After winding, each slot of a servo motor's stator still has an open mouth and an empty lane between two coils of different phases, at 230 V and about 133 °C. Counted from the motor's axis, the slot's liner has two lips, 0.5 mm thick, with their inner faces at 15.0 mm radius and a 2 mm gap between them; there the lined slot is 5.4 mm wide with corners of 0.5 mm radius, its floor is at 20.9 mm, the coils start at 15.62 mm, and the lane is 2 mm wide. Close the mouth with at least 2.5 mm of creepage from wire to iron and part the phases over 65 mm, the length of stack and end insulators; the piece goes in endwise, and 72,000 are needed a year.

Two jobs lie at right angles: a lid over the mouth and a wall between the coils. A T section does both in one piece, and since it never changes along the slot it is extruded PPSU, cut to 65 mm.

The foot is 5.3 mm wide, which leaves 0.05 mm a side, and 0.5 mm thick, so it fits between the lips and the coils. It laps each lip by 1.65 mm. From wire to iron the path runs 0.5 mm down the foot's edge, 1.65 mm along the lip and 0.5 mm through the gap: 2.65 mm.

The web is 0.8 mm thick in the 2 mm lane, so it slides in past slightly bulging turns. It ends 0.1 mm short of the liner's floor. Rounded edges of 0.24 mm radius let the foot clear the liner's corners, which square edges would foul by 0.07 mm, and help it past the wire.

The model, in build123d:

```python
"""Slot wedge. Pushed into the lane between the coils after winding. Its foot shuts the mouth and laps both lips of the liner, for 2.6 of creepage from wire to iron; its web parts the two phases."""

from build123d import *

SHEET, SHEETS = 0.5, 120
STACK = SHEET * SHEETS
SLOT_TOP = 14.5
SLOT_FLOOR = 21.4
LINER_T = 0.5
INSULATOR_T = 2.5
WEDGE_W, WEDGE_T, WEDGE_WEB, WEDGE_PLAY = 5.3, 0.5, 0.8, 0.02
WEDGE_L = STACK + 2 * INSULATOR_T


def outline(corners, plane=Plane.XY):
    """A face through corners (x, y) or (x, y, radius)."""
    area = sum(a[0] * b[1] - b[0] * a[1] for a, b in zip(corners, [*corners[1:], corners[0]]))
    with BuildSketch(plane) as face:
        Polygon(*[c[:2] for c in (corners if area > 0 else corners[::-1])], align=None)
        for x, y, radius in (c for c in corners if len(c) > 2):
            fillet(face.vertices().sort_by_distance((x, y, 0))[0], radius)
    return face.sketch


def mirrored(half):
    """An outline that is symmetric about x, from its half above x."""
    return [*half, *[(x, -y, *rest) for x, y, *rest in half[::-1]]]


WEDGE_FOOT, LINER_FLOOR = SLOT_TOP + LINER_T + WEDGE_PLAY, SLOT_FLOOR - LINER_T

back, tip, round_end = WEDGE_FOOT + WEDGE_T, LINER_FLOOR - 0.1, 0.48 * WEDGE_T
with BuildPart() as wedge:
    extrude(outline(mirrored([(WEDGE_FOOT, WEDGE_W / 2, round_end), (back, WEDGE_W / 2, round_end), (back, WEDGE_WEB / 2, 0.3), (tip, WEDGE_WEB / 2, 0.3)])), WEDGE_L)

result = wedge.part
```
